Gear pins are fitted into a sewer crawler's gear case through four openings, each of which must then be shut against 2 m of sewage, stop the pin from creeping out, and open again with a simple tool. From the flat seat round the opening, a 19.2 mm recess 1.15 mm deep takes a 16 × 1.5 mm O-ring, an M16 × 1 thread follows to 6.2 mm, its 15 mm core hole goes on to 7.7 mm, and below that a 13 mm bore holds the pin, whose top lies 7.5 mm down; the seat itself is a spot face of 21.5 mm. At four to a crawler, 120 are made a year.

One piece has to seal, hold and unscrew. It is turned from aluminium 6061-T6 bar and anodised dark grey.

The head is 20.5 mm across, so it covers the 19.2 mm O-ring recess and still fits the spot face. It lands metal to metal and squeezes the 1.5 mm ring to 1.15 mm. Below the head, a 14.6 mm relief 1.6 mm long lets the thread run out, so the head can seat fully. The thread then runs to 5.2 mm, short of the 6.2 mm tapped in the case.

A 12.7 mm nose goes on to 7.3 mm. It ends in the 15 mm core hole, 0.4 mm short of the pin's bore, and stops 0.2 mm above the pin, whose top stands out of that bore. The pin can't creep out, and the nose doesn't keep the head off its seat.

Water at 2 m pushes on the sealed area with only about 6 N, and inward, onto the seat. The thread has to pull against the O-ring, which takes up to some 300 N to squeeze. Of its 3.6 mm, 2.9 mm are clear of the chamfer and would strip only at about 10 kN, so that is enough. The head is 3.5 mm high with a rounded edge, and a slot 2.5 mm wide and 2 deep takes a flat blade.

CAD program (FreeCAD, mm):

```python
"""Case plug."""

import math

import FreeCAD as App
import Part
from FreeCAD import Vector

PIN_HEAD = 13
PLUG_M = 16
PLUG_HEAD = (20.5, 3.5)
PLUG_THREAD = 5.2
PLUG_NOSE = 7.3
PLUG_SLOT = (2.5, 2)
PLUG_RELIEF = (14.6, 1.6)
CHAMFER = 0.7
ROUND = 2


(head, high), (relief, run_out), nose = PLUG_HEAD, PLUG_RELIEF, PIN_HEAD / 2 - 0.15

# Half section of the turned piece from (radius, z)
points = [
    (head / 2 - ROUND, high),
    (0, high),
    (0, -PLUG_NOSE),
    (nose, -PLUG_NOSE),
    (nose, -PLUG_THREAD),
    (PLUG_M / 2 - CHAMFER, -PLUG_THREAD),
    (PLUG_M / 2, -PLUG_THREAD + CHAMFER),
    (PLUG_M / 2, -run_out),
    (relief / 2, -run_out),
    (relief / 2, 0),
    (head / 2, 0),
    (head / 2, high - ROUND),
]
points = [Vector(r, 0, z) for r, z in points]
bulge = ROUND * math.sqrt(0.5)
middle = Vector(head / 2 - ROUND + bulge, 0, high - ROUND + bulge)
rim = Part.Arc(points[-1], middle, points[0]).toShape()
half = Part.Face(Part.Wire(Part.makePolygon(points).Edges + [rim]))
plug = half.revolve(Vector(0, 0, 0), Vector(0, 0, 1), 360)

# The slot runs out past the head on both sides
width, depth = PLUG_SLOT
slot = Part.makeBox(head + 2, width, 2 * depth, Vector(-head / 2 - 1, -width / 2, high - depth))

result = plug.cut(slot)
Part.show(result)
```
